Please design the lid over a drone's control electronics. The datum is the deck's top, at the middle of the group, with x forward. The deck has M5 nuts at (±70, ±140).

A board of 130 x 148 mm lies centred at (0, -50). Eight leads of up to 6 mm leave it both forward and backward, between y = -106 and 6, about 13 mm up. One more lead leaves at each end at y = 52, 18 mm up. Rubber strips, 34 mm high, will close the openings round them. The tallest cable loop inside reaches 60 mm. Two radio receivers under the lid must keep their reception. A lamp at (0, -114) has to show on top through a 5 mm light pipe. The lid must come off without unplugging anything. It stands outdoors. Five are needed a year.

Radio rules out a metal lid, and five a year rule out a mould, so it is printed in PA12 powder with 3 mm walls.

The box is 200 x 260 mm outside and 105 mm high. Inside, it is 254 mm wide, so the board's edge at y = -124 keeps 3 mm from the wall. The top is well clear of the tallest cable loop.

Leads leave through notches that are open at the bottom, so the lid lifts straight off over them. Each end wall has one of 130 mm for the board's eight leads, with 6 mm beyond the outermost, and one of 24 mm for the single lead. Both are 27 mm high, so the 34 mm rubber strips overlap them.

Ears of 20 mm width and 5 mm thickness run along both 200 mm sides and carry four 5.5 mm screw holes over the deck's nuts. A 5 mm hole in the top, above the lamp, takes the light pipe.

The model, in build123d:

```python
"""Avionics cover."""

from build123d import *

CLEAR = {3: 3.4, 4: 4.5, 5: 5.5, 6: 6.6, 8: 9, 10: 11, 12: 13}


def corners(x, y):
    return [(x, y), (-x, y), (-x, -y), (x, -y)]


COVER_T, COVER_EAR, COVER_EAR_T, COVER_R = 3, 20, 5, 8
AVIONICS_SIZE = (200, 260, 105)
AVIONICS_SCREWS = (70, 140)
INTERLOCK_AT = (0, -50)
AUTOPILOT_AT = (-35, 52)
AVIONICS_NOTCHES, AVIONICS_NOTCH_H = (130, 24), 27
ARMED_LAMP = (0, -64)
LIGHT_PIPE_D = 5
LIGHT_PIPE_AT = tuple(board + lamp for board, lamp in zip(INTERLOCK_AT, ARMED_LAMP))

length, width, height = AVIONICS_SIZE
with BuildPart() as hood:
    for wall, mode in ((0, Mode.ADD), (COVER_T, Mode.SUBTRACT)):
        with BuildSketch(Plane.XZ) as view:
            Rectangle(length - 2 * wall, height - wall, align=(Align.CENTER, Align.MIN))
            fillet(view.vertices().group_by(Axis.Y)[-1], COVER_R - wall)
        extrude(amount=width / 2 - wall, both=True, mode=mode)
    with BuildSketch():
        RectangleRounded(length, width + 2 * COVER_EAR, COVER_R)
        Rectangle(length, width, mode=Mode.SUBTRACT)
        with Locations(*corners(*AVIONICS_SCREWS)):
            Circle(CLEAR[5] / 2, mode=Mode.SUBTRACT)
    extrude(amount=COVER_EAR_T)
    with BuildSketch(Plane.YZ):
        for (_, y), notch in zip((INTERLOCK_AT, AUTOPILOT_AT), AVIONICS_NOTCHES):
            with Locations((y, 0)):
                RectangleRounded(notch, 2 * AVIONICS_NOTCH_H, 6)
    extrude(amount=length / 2, both=True, mode=Mode.SUBTRACT)
    with Locations((*LIGHT_PIPE_AT, height)):
        Hole(LIGHT_PIPE_D / 2, 2 * COVER_T)

result = hood.part
```
